- Job: the turning output of a robot gearbox, and the inner ring of its crossed roller bearing.
- Depths are measured from the output face.
- Load: 20 H7 pilot bore; eight M8 on a 42 mm circle, from 22.5 degrees; an O-ring 53 × 1 seals its plate.
- Rollers: 6 mm across, on a 62 mm circle at depth 11, leaning 45 degrees. The outer ring's shoulders are 63 across.
- Seal: lips run on 58, between depths 0.7 and 5.7.
- Flexible cup: its boss, 40 across, seats at depth 14.5; its thin diaphragm starts 2.5 behind that seat and must stay free. Eight M6 screws come from behind on a 30 mm circle, from 0 degrees, and four 3.01 mm pins on a 26 mm circle, from 67.5 degrees. A 19.98 spigot enters the bore by 4.
- Loads: 284 N m torque, 156 N m tilting, 1.8 kN on a roller.
- 5,000 a year, greased.

Cutting the race into the flange itself saves a separate inner ring and its fit. That decides the steel: 100Cr6, forged and machined soft. Only race and seal track are hardened, so the threads stay tough; all seats are then ground.

The shoulders are 61 mm across, 1 mm from the outer ring. A half-round relief at the groove's root gives the grinding wheel room. The M8 threads are 12 mm deep and pass 1.8 mm from that root.

The front edge slopes at 25 degrees over 1.5 mm to lead the seal's lips on. A face groove from 52.8 mm encloses the bore and all through holes.

At the back a 51 mm recess forms the cup's seat, and the rim round it stays 1 mm from the diaphragm. Each pin sits 5.5 mm deep against a shoulder. A 2 mm hole through the shoulder vents the seat and lets a drift push the pin out.

The part in build123d (millimetres):

```python
"""Output flange. The bearing's inner ring, which carries the load. Origin: the output face."""

import math
from build123d import *

EDGE = 0.3  # edge break
LEAD_IN = 0.5
HOLE_EDGE = 0.2  # at the mouths of small holes
TAP_DRILL = {3: 2.5, 5: 4.2, 6: 5, 8: 6.8}
RACE_D, RACE_DEPTH = 62, 11  # roller circle
ROLLER_D = 6
ROLLER_PLAY = 0  # the rollers are picked by grade for a few microns of preload
RACE_GAP = 1  # between the rings' shoulders
RELIEF_W = 1  # half-round grinding relief at the inner groove's root
SEAL_BORE = 58
TRACK_LEAD_H, TRACK_LEAD_ANGLE, TRACK_LEAD_R = 1.5, 25, 2  # leads the lips onto the track
OUTPUT_BORE = 20
OUTPUT_T, TRACK_H, OUTPUT_TAP_H = 16, 6.3, 12
OUTPUT_CIRCLE, OUTPUT_HOLES, OUTPUT_M = 42, 8, 8
FACE_GROOVE_D, FACE_GROOVE_W, FACE_GROOVE_H = 52.8, 1.5, 0.75  # for the load's O-ring 53 x 1, which shuts in the bore and all the through holes
BOSS_DEPTH, RECESS_D = 14.5, 51
CUP_CIRCLE, CUP_SCREWS, CUP_M = 30, 8, 6
DOWEL_CIRCLE, DOWELS, DOWEL_D = 26, 4, 3
DOWEL_SEAT_H = 5.5
DRIFT_D, DRIFT_MOUTH_H = 2, 6  # vents each pin's seat and lets a drift reach the pin from the output face
OUTPUT_HOLE_ANGLE = 180 / CUP_SCREWS
DOWEL_ANGLE = 3 * OUTPUT_HOLE_ANGLE
RACE_HALF = (ROLLER_D / 2 + ROLLER_PLAY) * math.sqrt(2)  # half the diagonal of the square that the two grooves enclose
RACE_MOUTH = RACE_HALF - RACE_GAP / 2  # half a groove's width at the shoulder
RELIEF_CIRCLE = RACE_D - 2 * RACE_HALF + RELIEF_W
TRACK_LEAD_D = SEAL_BORE - 2 * TRACK_LEAD_H * math.tan(math.radians(TRACK_LEAD_ANGLE))


def broken(corners):
    """Corners (r, z), with ("C", chamfer) or ("R", radius) as a third item, as points (r, z, radius of the arc that ends there; + turns left)."""
    points = []
    for k, (r, z, *finish) in enumerate(corners):
        if not finish:
            points.append((r, z, 0))
            continue
        (kind, size), here = finish[0], Vector(r, z)
        back, on = ((Vector(corners[n % len(corners)][:2]) - here).normalized() for n in (k - 1, k + 1))
        leg = size if kind == "C" else size / math.tan(math.acos(back.dot(on)) / 2)
        start, end = here + back * leg, here + on * leg
        points += [(start.X, start.Y, 0), (end.X, end.Y, 0 if kind == "C" else math.copysign(size, on.cross(back).Z))]
    return points


def half_section(corners):
    """The sketch of a turned piece, in the XZ plane."""
    points = broken(corners)
    with BuildSketch() as sketch:
        with BuildLine():
            for start, (r, z, radius) in zip(points[-1:] + points, points):
                if radius:
                    RadiusArc(start[:2], (r, z), -radius)
                else:
                    Line(start[:2], (r, z))
        make_face()
    return Plane.XZ * sketch.sketch


def cup_screw_holes():
    return PolarLocations(CUP_CIRCLE / 2, CUP_SCREWS)


def dowel_holes():
    return PolarLocations(DOWEL_CIRCLE / 2, DOWELS, DOWEL_ANGLE)


def output_holes():
    return PolarLocations(OUTPUT_CIRCLE / 2, OUTPUT_HOLES, OUTPUT_HOLE_ANGLE)


def face_groove(inner_d, width, z, depth):
    """Cuts an O-ring groove from the face at z, into the part that is being built."""
    groove = half_section([(inner_d / 2, z), (inner_d / 2 + width, z), (inner_d / 2 + width, z + depth), (inner_d / 2, z + depth)])
    revolve(groove, Axis.Z, mode=Mode.SUBTRACT)


def chamfered_holes(pattern, z, side, d, edge, depth):
    """Cuts holes with a 45 degree mouth from the face at z, which looks toward side (1 or -1), into the part that is being built."""
    hole = half_section([(0, z), (d / 2 + edge, z), (d / 2, z - side * edge), (d / 2, z - side * depth), (0, z - side * depth)])
    cutter = Solid.revolve(hole.face(), 360, Axis.Z)
    with Locations(*pattern.local_locations):
        add(cutter, mode=Mode.SUBTRACT)


def output_flange_section():
    shoulder, rim = (RACE_D - RACE_GAP) / 2, OUTPUT_T - BOSS_DEPTH
    return [
        (OUTPUT_BORE / 2, 0, ("C", LEAD_IN)),
        (TRACK_LEAD_D / 2, 0),
        (SEAL_BORE / 2, -TRACK_LEAD_H, ("R", TRACK_LEAD_R)),
        (SEAL_BORE / 2, -TRACK_H),
        (shoulder, -TRACK_H),
        (shoulder, -RACE_DEPTH + RACE_MOUTH),
        (RELIEF_CIRCLE / 2, -RACE_DEPTH + RELIEF_W / 2),
        (RELIEF_CIRCLE / 2, -RACE_DEPTH - RELIEF_W / 2),
        (shoulder, -RACE_DEPTH - RACE_MOUTH),
        (shoulder, -OUTPUT_T, ("C", EDGE)),
        (RECESS_D / 2 + rim, -OUTPUT_T),
        (RECESS_D / 2, -BOSS_DEPTH),
        (OUTPUT_BORE / 2, -BOSS_DEPTH, ("C", LEAD_IN)),
    ]


with BuildPart() as flange:
    revolve(half_section(output_flange_section()), Axis.Z)
    with Locations((0, 0, -RACE_DEPTH)):
        Torus(RELIEF_CIRCLE / 2, RELIEF_W / 2, mode=Mode.SUBTRACT)
    face_groove(FACE_GROOVE_D, FACE_GROOVE_W, 0, -FACE_GROOVE_H)
    chamfered_holes(output_holes(), 0, 1, OUTPUT_M, EDGE, OUTPUT_TAP_H)
    with output_holes():
        Hole(TAP_DRILL[OUTPUT_M] / 2)
    chamfered_holes(cup_screw_holes(), 0, 1, CUP_M, EDGE, BOSS_DEPTH)
    chamfered_holes(cup_screw_holes(), -BOSS_DEPTH, -1, CUP_M, EDGE, BOSS_DEPTH)
    chamfered_holes(dowel_holes(), -BOSS_DEPTH, -1, DOWEL_D, HOLE_EDGE, DOWEL_SEAT_H)
    with dowel_holes():
        CounterBoreHole(DRIFT_D / 2, DOWEL_D / 2, DRIFT_MOUTH_H)

result = flange.part
```
